Please design a drive wheel for a small indoor robot car; we fit twenty a year.

It goes on a plastic gearbox shaft of 5.4 mm diameter with two flats 3.7 mm apart. The flats run 8.8 mm back from the shaft's end, and the end has a 1.3 mm pilot hole, 8 mm deep. Measured inboard from the shaft's end, screw tips reach to 10 mm, on a radius of 22 mm round the axle.

The tyre is a rubber ring with a 54 mm bore, 12 mm wide and 4.5 mm thick, held by its own stretch. The tyre's outer face may stand 4 mm beyond the shaft's end at most.

The motor stalls at 0.075 N m, and one wheel may carry the car's whole 4 N. The fitter must get the wheel on by hand, and it mustn't work loose.

A flatted bore in a thin rim suits sintered PA12 at this number. The wheel is printed lying flat, which keeps the rim and the bore round.

The rim is 55.5 mm across, so the tyre stretches by 1.5 mm. It is 12 mm wide and 1.5 mm thick. Its inner face lies 8.5 mm inboard of the shaft's end, 1.5 mm clear of the screw tips. A 2 mm web with three windows joins it to a 10.5 mm hub.

The bore grips only on the flats, which are drawn 3.5 mm apart. Its round sides are 5.6 mm, with play, so the hub can give and go on by hand. Sintering leaves such a bore about 0.1 mm out either way, so with flats drawn at 3.66 mm a wheel could be 0.06 mm loose or 0.14 mm tight. At 3.5 mm every bore comes out 0.1 to 0.3 mm tight, and the fitter files both flats evenly until the wheel just pushes on by hand. At stall the flats carry 75 N mm / 2.6 mm = 29 N each, about 2 MPa on average over the 7.5 mm engaged.

A 1.7 mm tapping screw through a 1.7 mm floor draws the wheel home and keeps it there. Its head sits in a 4.5 mm recess, inside the wheel's width.

The part in build123d (millimetres):

```python
"""Wheel. z = 0 is the rim's inner face, and z runs outboard; the shaft's end lies at z = 8.5."""

import math
from build123d import *

PLAY = 0.2  # sliding fits in printed pieces
LEAD_IN = 0.3
SHAFT_D = 5.4
SHAFT_FLATS = 3.7
SHAFT_END = 23.5
WHEEL_Z = 15  # the rim's inner face; like SHAFT_END, it is measured from the gearbox's seam, 23.5 inboard of the shaft's end
WHEEL_W = 12
RIM_D = 55.5
RIM_T = 1.5
WEB_Z, WEB_T = 5, 2
HUB_D = 10.5
HUB_Z = 1
HUB_FLOOR = 1.7
HUB_GRIP = 0.2  # the bore is drawn this much tighter than the shaft over the flats, and filed until it just goes on by hand; its round sides have play, so the hub gives
HUB_SCREW_D, HUB_RECESS_D = 2, 4.5
WINDOWS, WINDOW_R, WINDOW_ANGLE, WINDOW_CORNER = 3, (8, 22), 64, 3.5


def polar(radius, angle):
    return radius * math.cos(angle), radius * math.sin(angle)


def double_flat(z, play, grip):
    """A bore for the output shaft, with its flats toward +y and -y."""
    with BuildSketch(Plane.XY.offset(z)) as section:
        Circle((SHAFT_D + play) / 2)
        Rectangle(2 * SHAFT_D, SHAFT_FLATS - grip, mode=Mode.INTERSECT)
    return section.sketch


floor = SHAFT_END - WHEEL_Z
bore = double_flat(HUB_Z, PLAY, HUB_GRIP)
with BuildPart() as wheel:
    with BuildSketch(Plane.XZ) as section:
        hub, rim = HUB_D / 2, RIM_D / 2 - RIM_T
        Polygon((0, HUB_Z), (hub, HUB_Z), (hub, WEB_Z), (rim, WEB_Z), (rim, 0), (RIM_D / 2, 0), (RIM_D / 2, WHEEL_W), (rim, WHEEL_W),
                (rim, WEB_Z + WEB_T), (hub, WEB_Z + WEB_T), (hub, WHEEL_W), (0, WHEEL_W), align=None)
        fillet(section.vertices().filter_by_position(Axis.Y, WEB_Z, WEB_Z + WEB_T), 1)
        chamfer(section.vertices().group_by(Axis.X)[-1], LEAD_IN)
    revolve()
    with BuildSketch(mode=Mode.PRIVATE) as window:
        Circle(WINDOW_R[1])
        Circle(WINDOW_R[0], mode=Mode.SUBTRACT)
        x, y = polar(RIM_D, math.radians(WINDOW_ANGLE / 2))
        Polygon((0, 0), (x, -y), (x, y), align=None, mode=Mode.INTERSECT)
        fillet(window.vertices(), WINDOW_CORNER)
    with BuildSketch():
        with PolarLocations(0, WINDOWS):
            add(window.sketch)
    extrude(amount=WHEEL_W, mode=Mode.SUBTRACT)
    extrude(bore, amount=floor - HUB_Z, mode=Mode.SUBTRACT)
    chamfer(wheel.edges().filter_by_position(Axis.Z, HUB_Z, HUB_Z).filter_by(lambda edge: edge.length < 2 * HUB_D), LEAD_IN)
    with Locations((0, 0, WHEEL_W)):
        CounterBoreHole(HUB_SCREW_D / 2, HUB_RECESS_D / 2, WHEEL_W - floor - HUB_FLOOR, WHEEL_W - floor)

result = wheel.part
```
